- Body of a guided air cylinder, 10 bar, 3,000 a year. In mm: x from the middle, y from the front face, z from the underside.
- Piston: bore 16 at x 0, z 17.4. Its seal lips, 16.4 when free, enter from the front.
- End covers with O-rings: diameter 17, outer faces at y 2.2 and 115.8, against 17 x 1 circlips. Heads end at y 8.6 and 111.4 in 30° cones; 14.4 noses follow. Each pushes outward with 1.1 kN.
- Guides at x ±23, z 16: ball bushes 17 x 26, pressed in from y 0.5 to 53.5 with a 1 mm spacer. Their 10 mm rods pass out behind.
- Machine screws at x ±11.5, y 22 and 62: M4 from above or M5 from below. Rear face: M5 at x ±11.5, z 6.5. Each M5 has a 9 H7 recess, 2.1 deep.
- Switch slots on top, x ±4: mouth 5.3, inside 6.4, depth 5.
- M5 fittings entering 4, on top or at the right; flush M5 x 5 plugs shut the two ports left over.
- Room: 75 x 36.

The slots and three long bores run the whole length, so I extrude the body in 6063-T6, 67 x 32, and saw it a little over its finished length of 118. It is then machined, honed and anodised.

The guide voids are extruded at 15. Seats of 17 bored 53.5 deep leave a 1 mm shoulder that stops the rear bushes. Outside each seat 2 mm of wall remains.

One 4.2 hole passes M4 screws from above and is also the tapping size for M5 from below. It leaves 0.9 to the bush seat. The thinnest wall there is 0.55, between the 7.5 sink for the M4 head and the switch slot; it holds back no air.

Behind each cover seat lies a 16.6 relief, 3.3 long. The 16.4 seal lips pass it free, then meet a 30° cone into the bore. Air enters here too, round the cover's nose, so no drilling breaks into the honed surface that the seals run on.

The side ports sit above the guides. A 2 mm drilling falling at 8° joins each to its top port, and a second slants down into the relief. The inner flank of each circlip groove is a ramp, so the O-ring isn't cut on its way in.

CAD program (CadQuery, mm):

```python
"""Housing."""

import math
import cadquery as cq

BORE = 16
AXIS_Z = 17.4
GUIDE_PITCH = 46
M5 = 5
M5_CORE = 4.2
M5_CLEAR = 5.5
POINT = 140  # drill points
LEAD = 0.3  # lead-ins, on the radius
LEAD_ANGLE = 30  # from the axis, wherever a seal or a bush goes in
HOUSING_W, HOUSING_H, HOUSING_L = 67, 32, 118
CORNER, DATUM_CORNER = 1, 0.5  # the lower left edge has the smaller chamfer
SLOT_PITCH, SLOT_MOUTH, SLOT_DEPTH, SLOT_LIP, SLOT_R = 8, 5.3, 5, 1.6, 0.4  # T-slots for "slot 8" proximity switches
SLOT_W = 6.4  # under the lips
GUIDE_VOID = 15  # as extruded; it leaves the bushes their shoulder
SEAT_D = 17  # J7, for covers and ball bushes
FRONT_SEAT, REAR_SEAT = 8.8, 6.8  # depths of the cover seats
RELIEF_D, RELIEF_L = 16.6, 3.3  # behind each seat: the airway opens here, where the piston seals pass free
MOUNT_PITCH, MOUNT_FIRST, MOUNT_STEP = 23, 22, 40
MOUNT_SINK_D = 7.5  # for ISO 4762 M4 screws from above
MOUNT_SINK = 9
MOUNT_THREAD = 12  # M5 from below
END_MOUNT_Z, END_THREAD, END_DRILL = 6.5, 12, 14.5  # two more M5 in the rear face
SLEEVE_SEAT = 2.1  # 9 H7 recesses for centring sleeves round these six threads
PORT_X, PORT_Y, PORT_MOUTH = 12.4, (12, 108), 5.5  # M5 air ports
PORT_THREAD, PORT_DRILL = 4.2, 7.4  # full thread, for fittings that enter 4; all four ports are alike
PORT_TAPER = 2  # the tap's lead ends the thread in a taper, on which a plug seats when it is flush
SIDE_PORT_Z = 27  # the open M5 ports, in the right side
CROSS_FALL, CROSS_L = 8, 13.5  # the drilling from a side port's floor falls, and meets the top port below its plug
AIRWAY_D, AIRWAY_ANGLE, AIRWAY_L = 2, 27, 14  # slants from each top port into the relief
AIRWAY_Z, AIRWAY_TURN = 29.4, 15  # it crosses the port's axis here, clear of the full thread, and is turned toward the cover
BALL_BUSH_L = 26
BUSH_IN = 0.5  # from the housing's face to the front bush
SPACER_T = 1
CLIP_EDGE = 1.2
CLIP_SLOT = 1.1
CLIP_GROOVE_D = 17.8
SLEEVE_D = 9
GUIDE_Z = HOUSING_H / 2
GUIDE_X = (-GUIDE_PITCH / 2, GUIDE_PITCH / 2)
MOUNTS = [(side * MOUNT_PITCH / 2, MOUNT_FIRST + row * MOUNT_STEP) for row in (0, 1) for side in (-1, 1)]
END_MOUNTS = [(x, END_MOUNT_Z) for x, _ in MOUNTS[:2]]
AIRWAYS = [
    cq.Location((PORT_X, y, AIRWAY_Z), (0, 0, side * AIRWAY_TURN)) * cq.Location((0, 0, 0), (0, AIRWAY_ANGLE, 0))
    for y, side in zip(PORT_Y, (1, -1))
]  # each is drilled along its -z
CROSS_WAYS = [cq.Location((HOUSING_W / 2 - PORT_DRILL, y, SIDE_PORT_Z), (0, 90 - CROSS_FALL, 0)) for y in PORT_Y]
BUSH_SEAT = BUSH_IN + 2 * BALL_BUSH_L + SPACER_T


def lead_length(rise=LEAD):
    return rise / math.tan(math.radians(LEAD_ANGLE))


def point_length(d):
    return d / 2 / math.tan(math.radians(POINT / 2))


def turned(*corners):
    """A solid about z, from the (diameter, z) corners of its half section."""
    return (
        cq.Workplane("XZ")
        .polyline([(d / 2, z) for d, z in corners])
        .close()
        .revolve(360, (0, 0, 0), (0, 1, 0))
        .val()
    )


def lead_in(d, rise=LEAD):
    """The shallow cone that leads a seal or a bush into a bore."""
    return turned((0, 0), (d + 2 * rise, 0), (d, -lead_length(rise)), (0, -lead_length(rise)))


def tapped(thread, depth, mouth=M5_CLEAR, taper=0):
    """A blind M5 hole below z = 0."""
    return turned(
        (0, 0),
        (mouth, 0),
        (M5, -(mouth - M5) / 2),
        (M5, -thread),
        (M5_CORE, -thread - taper),
        (M5_CORE, -depth),
        (0, -depth - point_length(M5_CORE)),
    )


def cover_seat(depth):
    """The cover's seat with its circlip groove, a cone that stops the cover, the relief, and a cone that leads the piston seals in."""
    groove_end = -CLIP_EDGE - CLIP_SLOT
    relief_end = -depth - RELIEF_L
    bore_start = relief_end - lead_length((RELIEF_D - BORE) / 2)
    return turned(
        (0, 0),
        (SEAT_D + 2 * LEAD, 0),
        (SEAT_D, -lead_length()),
        (SEAT_D, -CLIP_EDGE),
        (CLIP_GROOVE_D, -CLIP_EDGE),
        (CLIP_GROOVE_D, groove_end),
        (SEAT_D + 2 * LEAD, groove_end),  # leads the O-ring out of the groove; the circlip bears on the other flank
        (SEAT_D, groove_end - lead_length()),
        (SEAT_D, -depth),
        (RELIEF_D, -depth - lead_length((SEAT_D - RELIEF_D) / 2)),
        (RELIEF_D, relief_end),
        (BORE, bore_start),
        (0, bore_start),
    )


def housing_outline():
    """The extrusion's outline with its two sensor slots, as (x, z)."""
    ledge = (SLOT_W - SLOT_MOUTH) / 2
    flank = [(SLOT_MOUTH / 2, 0), (SLOT_MOUTH / 2, -SLOT_LIP), (SLOT_W / 2, -SLOT_LIP - ledge), (SLOT_W / 2, -SLOT_DEPTH)]
    slot = [(-x, z) for x, z in flank] + flank[::-1]
    side = HOUSING_W / 2
    return [
        (-side + DATUM_CORNER, 0),
        (-side, DATUM_CORNER),
        (-side, HOUSING_H - CORNER),
        (-side + CORNER, HOUSING_H),
        *[(at + x, HOUSING_H + z) for at in (-SLOT_PITCH / 2, SLOT_PITCH / 2) for x, z in slot],
        (side - CORNER, HOUSING_H),
        (side, HOUSING_H - CORNER),
        (side, CORNER),
        (side - CORNER, 0),
    ]


front = cq.Workplane("XZ")
rear = cq.Workplane(cq.Plane((0, HOUSING_L, 0), (-1, 0, 0), (0, 1, 0)))
top = cq.Workplane("XY", origin=(0, 0, HOUSING_H))
underside = cq.Workplane(cq.Plane((0, 0, 0), (-1, 0, 0), (0, 0, -1)))
right = cq.Workplane("YZ", origin=(HOUSING_W / 2, 0, 0))
guides = [(x, GUIDE_Z) for x in GUIDE_X]
end_hole = tapped(END_THREAD, END_DRILL)
air_port = tapped(PORT_THREAD, PORT_DRILL, PORT_MOUTH, PORT_TAPER)
bush_seat = turned((0, 0), (SEAT_D + 2 * LEAD, 0), (SEAT_D, -lead_length()), (SEAT_D, -BUSH_SEAT), (0, -BUSH_SEAT))
sleeve_seat = turned((0, 0), (SLEEVE_D + 2 * LEAD, 0), (SLEEVE_D, -LEAD), (SLEEVE_D, -SLEEVE_SEAT), (0, -SLEEVE_SEAT))
guide_lead = lead_in(GUIDE_VOID)

housing = (
    cq.Workplane("XZ")
    .polyline(housing_outline())
    .close()
    .extrude(-HOUSING_L)
    .edges("|Y")
    .edges(cq.selectors.BoxSelector((-SLOT_PITCH, 0, 0), (SLOT_PITCH, HOUSING_L, HOUSING_H + 1)))
    .fillet(SLOT_R)
    .copyWorkplane(front)
    .pushPoints([(0, AXIS_Z)])
    .hole(BORE)
    .copyWorkplane(front)
    .pushPoints(guides)
    .hole(GUIDE_VOID)
)

# Each end
for end, depth in ((front, FRONT_SEAT), (rear, REAR_SEAT)):
    seat = cover_seat(depth)
    housing = housing.copyWorkplane(end).pushPoints([(0, AXIS_Z)]).cutEach(lambda at: seat.moved(at), True)

# Seats of the ball bushes
housing = (
    housing.copyWorkplane(front)
    .pushPoints(guides)
    .cutEach(lambda at: bush_seat.moved(at), True)
    .copyWorkplane(rear)
    .pushPoints(guides)
    .cutEach(lambda at: guide_lead.moved(at), True)
)

# Mounting holes
housing = (
    housing.copyWorkplane(top)
    .pushPoints(MOUNTS)
    .cboreHole(M5_CORE, MOUNT_SINK_D, MOUNT_SINK)
    .copyWorkplane(underside)
    .pushPoints(MOUNTS)
    .hole(M5, MOUNT_THREAD)
    .copyWorkplane(rear)
    .pushPoints(END_MOUNTS)
    .cutEach(lambda at: end_hole.moved(at), True)
)
for face, places in ((underside, MOUNTS), (rear, END_MOUNTS)):
    housing = housing.copyWorkplane(face).pushPoints(places).cutEach(lambda at: sleeve_seat.moved(at), True)

# Air: side port, over the guide bore to the top port, and down into the bore
for face, places in ((top, [(PORT_X, y) for y in PORT_Y]), (right, [(y, SIDE_PORT_Z) for y in PORT_Y])):
    housing = housing.copyWorkplane(face).pushPoints(places).cutEach(lambda at: air_port.moved(at), True)
for places, length in ((CROSS_WAYS, CROSS_L), (AIRWAYS, AIRWAY_L)):
    drilling = cq.Workplane("XY").circle(AIRWAY_D / 2).extrude(-length).val()
    for place in places:
        housing = housing.cut(cq.Workplane(obj=drilling.moved(place)))

result = housing
```
